- Holds a 6.2 kg controller in a rack and hides the cut-out round it.
- Datum: the plate's middle; x to the right, z up.
- Rack: half of a 19 inch front, 3U, 213 x 132 mm. M3 threads on 198 x 122.5 mm round a cut-out of 203 x 116 mm.
- Behind lies the case's front, whose top and bottom edges are at z = 57 and -54.2. In front lies a keypad plate of 208 x 129 mm. The two clamp this part between them with M4 screws at (±86, 38) and M3 studs at (±87, -40).
- The keypad's circuit board, 158 x 91 mm and centred, goes into the case through this part from the front.
- A shelf carries the weight. If the rack is tipped, the box pushes forward with 6.2 x 9.81 = 61 N.
- Room air; the front is wiped with alcohol, and rack screws are removed and refitted.
- Quantity: 1,500 a year.

This is a flat frame, laser-cut from 2 mm aluminium, tumbled and powder coated. Rack screws will break the coating at the corners, and aluminium does not rust there.

- **Opening:** 160 x 94 mm lets the keypad's board through with 1 mm to spare at each side and 1.5 mm above and below. The keypad can therefore be built complete and fitted from the front.
- **Thickness:** each corner takes 61 / 4 = 15 N, at worst 7 mm beyond the case's edge. On a strip 10 mm wide that is 105 N·mm / 6.7 mm³ = 16 MPa, so 2 mm is ample.
- **Holes:** 3.4 mm for the rack screws and the two studs, 4.5 mm for the M4 screws. The plate needs no threads, since it is clamped between its neighbours.
- **Webs:** the narrowest is 3 mm, between the rack holes and the upper and lower edges. That is wider than the plate is thick, which suits laser cutting.

CAD program (OpenSCAD, mm):

```openscad
// Front plate, drawn flat as seen from the front: x to the right, y up (the brief's z).
// The origin lies 67 mm below the plate's middle, at the level of the bench.

$fn = 96;

CLEAR3 = 3.4;
CLEAR4 = 4.5;
PLATE_W = 213;  // half of a 19 inch rack, 3U
PLATE_H = 132;
PLATE_T = 2;
PLATE_Z = 67;
RACK_HOLES = [198, 122.5];  // M3 round a panel cut-out of 203 x 116, R8; the case stands on a shelf behind it
FACE_SCREWS = [[-86, 105], [86, 105]];
FACE_STUDS = [[-87, 27], [87, 27]];
OPENING = [160, 94];

function corners(at, size) =
    [for (i = [-1, 1], j = [-1, 1]) at + [i * size[0] / 2, j * size[1] / 2]];

module rounded_rectangle(size, r) {
    offset(r = r)
        square([size[0] - 2 * r, size[1] - 2 * r], center = true);
}

module holes(places, d) {
    for (p = places)
        translate(p)
            circle(d = d);
}

linear_extrude(height = PLATE_T)
    difference() {
        translate([0, PLATE_Z])
            difference() {
                rounded_rectangle([PLATE_W, PLATE_H], 1.5);
                rounded_rectangle(OPENING, 1);
            }
        holes(concat(corners([0, PLATE_Z], RACK_HOLES), FACE_STUDS), CLEAR3);
        holes(FACE_SCREWS, CLEAR4);
    }
```
